The panel closes the top of a site robot's battery box, 20 a year, in rain and wash-down; from the box's centre (x right, y forward) the walls' outer faces lie at x ±278 and y ±330 mm, and their gasketed flanges have M4 nuts at x ±85 and ±200, y ±315, and at x ±263, y 120 and 240. Two battery packs, 140 × 320 mm and centred at x ±175, y −120, are lifted out through it under lids that seal on a 12 mm foam band and hook down over the side walls; their hinges take M4 screws at x ±62, y −257, −227, −13 and 17, and two stop buttons need 22.5 mm holes at x ±228, y 283. Someone may lean on the middle with 300 N, which a channel bonded underneath, 80 mm wide and 590 mm long, carries.

The panel is mostly a hole pattern, so I laser-cut it from 1.9 mm 5052-H32 and give it only two bends. The openings are 150 × 334 mm, which leaves a pack 5 mm at each side and 7 mm at each end. Outside each opening a strip 28 mm wide remains, enough for the 12 mm seal.

Front and rear edges turn down in 12 mm lips that stand 0.5 mm off the walls, so water drips off outside the gasket. The side edges stay flat and flush with the walls, because the lids' own lips come down there. The side screws sit only in the front half, clear of the lids. All screw holes are 4.5 mm, which gives M4 screws 0.5 mm of play for the welded walls' errors. The strip between the openings is 200 mm wide and leaves room for the channel below.

The model, in OpenSCAD:

```openscad
// Top panel. y = 0 lies 545 mm behind the box's centre; z = 0 is the panel's underside.

$fn = 96;

SKIN = 1.9;
TUBE = 38.1;
CLEAR_4 = 4.5;
PANEL_HOLE = 22.5;
LEAD = 0.5;
BODY_X = 278;
BODY_L = 660;
MID_Y = 545;
RAIL_X = BODY_X - TUBE / 2;
END_Y = BODY_L / 2 - TUBE / 2;
WALL_SCREW = 15;
END_SCREWS = [-200, -85, 85, 200];
SIDE_TOP_SCREWS = [120, 240];
TOP_LIP = 12;
HATCH_X = 175;
HATCH_Y = 425;
HATCH_W = 150;
HATCH_L = 334;
HATCH_R = 6;
HINGE_X = 80;
HINGE_Y = 122;
HINGE_REACH = -18;
HINGE_SCREW = 15;
STOP_AT = [228, 828];
eps = 0.01;

// Round holes, to be subtracted from a sketch.
module pierce(d, points) {
    for (p = points) translate(p) circle(d = d);
}

function arc(r, centre, from, to, steps = 24) =
    [for (i = [0:steps]) let (a = from + (to - from) * i / steps)
        centre + r * [cos(a), sin(a)]];

// A square bend, inside radius t, with its outside corner line on the x axis: the sheet runs out along y, then down.
module flange(length, leg, t) {
    centre = [-2 * t, -2 * t];
    rotate([90, 0, 90])
        linear_extrude(length, center = true)
            polygon(concat(
                arc(2 * t, centre, 90, 0),
                [[0, -leg], [-t, -leg]],
                arc(t, centre, 0, 90),
                [[-2 * t - eps, -t], [-2 * t - eps, 0]]
            ));
}

WALL_INSET = TUBE / 2 - WALL_SCREW;  // with RAIL_X and END_Y, this sets the screws WALL_SCREW inside the walls' outer faces
TOP_SCREWS = concat(
    [for (s = [-1, 1], x = END_SCREWS) [x, MID_Y + s * (END_Y + WALL_INSET)]],
    [for (s = [-1, 1], v = SIDE_TOP_SCREWS) [s * (RAIL_X + WALL_INSET), MID_Y + v]]
);

function hinge_screws(reach) =
    [for (s = [-1, 1], t = [-1, 1]) [HINGE_X + reach, HATCH_Y + s * HINGE_Y + t * HINGE_SCREW]];

length = BODY_L + 2 * (SKIN + LEAD);

union() {
    linear_extrude(SKIN)
        difference() {
            translate([0, MID_Y]) square([2 * BODY_X, length - 4 * SKIN], center = true);
            for (s = [-1, 1])
                translate([s * HATCH_X, HATCH_Y])
                    offset(r = HATCH_R)
                        square([HATCH_W - 2 * HATCH_R, HATCH_L - 2 * HATCH_R], center = true);
            pierce(CLEAR_4, TOP_SCREWS);
            pierce(CLEAR_4, [for (s = [-1, 1], p = hinge_screws(HINGE_REACH)) [s * p[0], p[1]]]);
            pierce(PANEL_HOLE, [[-STOP_AT[0], STOP_AT[1]], STOP_AT]);
        }
    for (a = [0, 180])
        translate([0, MID_Y, SKIN])
            rotate([0, 0, a])
                translate([0, length / 2, 0])
                    flange(2 * BODY_X, TOP_LIP, SKIN);
}
```
